Two joints of a robot's wrist meet almost face to face, and this piece locks one to the other. The datum is the port face of the first joint; up is toward the second, and angles run counterclockwise seen from above.

- Port: bore Ø55, 4 mm deep and Ø52 beyond, ten M3 threads on Ø64 from 0°, and a 3 mm dowel at 54° on that circle, standing out 2.5 mm.
- Second joint's hub: Ø49.96, its face to lie at height 0. Above height 7.7 it widens to Ø68.4. Two 3 mm dowels on Ø38, at 0° and 180°, stand out 2.5 mm. Round its rim are eight 90° conical seats, centred at height 3.95, at 18°, 90°, 126°, 162°, 198°, 270°, 306° and 342°.
- The second joint's housing turns above height 8.
- A band 1 mm thick covers the gap, flush with housings of Ø73.
- Leads pass through the middle.
- Only the outside can be reached once the joints meet.
- Load: 28 N m, in twist or tilt.
- 300 a year.

Since only the rim can be reached, the hub is held by eight M5 cone point screws driven in from the side. Their axes lie at height 3.75, 0.2 mm below the hub's seats, so tightening them draws the hub down onto a ledge.

At 1.1 kN a screw the hub is pressed down with 8.8 kN. The ledge's ring opens at about 8.8 kN x 8.2 mm = 72 N m of tilt, against 28 needed. Such point loads call for tempered 42CrMo4; the ring is turned from a slug and nickel plated.

It is Ø71 outside, which leaves the band its 1 mm, and rises to height 7.5, 0.2 mm short of the hub's wide part and 0.5 mm short of the turning housing. The Ø50 bore centres the hub. The hub's dowels only set the angle, so they stand in radial slots and their spacing need not be exact.

The ten M3 heads are sunk between the radial screws. No radial screw stands at 54°, where its thread would cut into the port's dowel hole. A Ø28 opening passes the leads.

CAD program (CadQuery, mm):

```python
"""Wrist coupling."""

import math
import cadquery as cq

FIT = 0.02  # play on each side of a dowel in its slot
REGISTER_FIT = 0.04  # off the radius of the wide pilots that go into a housing
SLIP = 0.03  # a dowel is pressed into one piece; its hole in the other is reamed this much over
LEAD = 0.5  # lead-in chamfer
SEAM_GAP = 0.5  # between pieces that turn past each other
SPIGOT = 3  # length of the pilots in the side ports
CLEARANCE = 3.4
COUNTERBORE = 6
FLANGE = 8  # from a housing's output end to the face of its output flange
BAND = 1
SET_SCREW = 5
DOWEL_SLOT = 1  # a coupling's slots are this much longer than its hub's dowels are thick

# Axes 4 to 6
r = 36.5
screw, port_circle, port_screws, port_dowel = 3, 32, 10, 54
port_bore = 27.5
dowel, dowel_out = 3, 2.5
hub_r, radial_angles = 25, [a for a in range(18, 360, 36) if a % 180 != 54]

hub_dowels, ledge_bore, ledge = hub_r - 6, hub_r - 11, dowel_out + 2
slot_w, slot_depth = dowel + 2 * FIT, dowel_out + 0.3
high, ledge_r = FLANGE - SEAM_GAP, hub_r - 1


def polar(r, angle):
    return r * math.cos(math.radians(angle)), r * math.sin(math.radians(angle))


def chamfered(corners):
    """The points of an outline; a corner (r, z, c) is broken by a chamfer c."""
    points = []
    for before, corner, after in zip(corners[-1:] + corners[:-1], corners, corners[1:] + corners[:1]):
        if len(corner) == 2:
            points.append(corner)
            continue
        for other in (before, after):
            share = corner[2] / math.dist(corner[:2], other[:2])
            points.append((corner[0] + (other[0] - corner[0]) * share, corner[1] + (other[1] - corner[1]) * share))
    return points


coupling_outline = [
    (ledge_bore, -ledge, LEAD), (ledge_r, -ledge, LEAD), (ledge_r, -SPIGOT),
    (port_bore - REGISTER_FIT, -SPIGOT, LEAD), (port_bore - REGISTER_FIT, 0),
    (r - BAND, 0), (r - BAND, high),
    (hub_r, high, LEAD), (hub_r, 0), (ledge_bore, 0, LEAD),
]

ring = (
    cq.Workplane("XZ")
    .polyline(chamfered(coupling_outline)).close()
    .revolve(360, (0, 0, 0), (0, 1, 0))
)

# port
ring = (
    ring.copyWorkplane(cq.Workplane("XY", origin=(0, 0, high)))
    .polarArray(port_circle, 0, 360, port_screws)
    .cboreHole(CLEARANCE, COUNTERBORE, screw + 0.3, high)
)

# port dowel
dowel_d, dowel_depth = dowel + SLIP, dowel_out + 0.2
for d, depth in ((dowel_d, dowel_depth), (round(dowel_d - 0.2, 1), dowel_depth + 0.6)):
    ring = (
        ring.copyWorkplane(cq.Workplane("XY"))
        .pushPoints([polar(port_circle, port_dowel)])
        .circle(d / 2)
        .cutBlind(depth)
    )

# radial
set_screw = (
    cq.Workplane("YZ", origin=(hub_r - 0.3, 0, high / 2))
    .circle(SET_SCREW / 2)
    .extrude(r - BAND - hub_r + 0.3)
)
for angle in radial_angles:
    ring = ring.cut(set_screw.rotate((0, 0, 0), (0, 0, 1), angle))

# The hub's rim centres it, so its dowels stand in radial slots and their distance is free.
ring = (
    ring.copyWorkplane(cq.Workplane("XY"))
    .pushPoints([(hub_dowels, 0), (-hub_dowels, 0)])
    .slot2D(DOWEL_SLOT + slot_w, slot_w)
    .cutBlind(-slot_depth)
)

result = ring
```
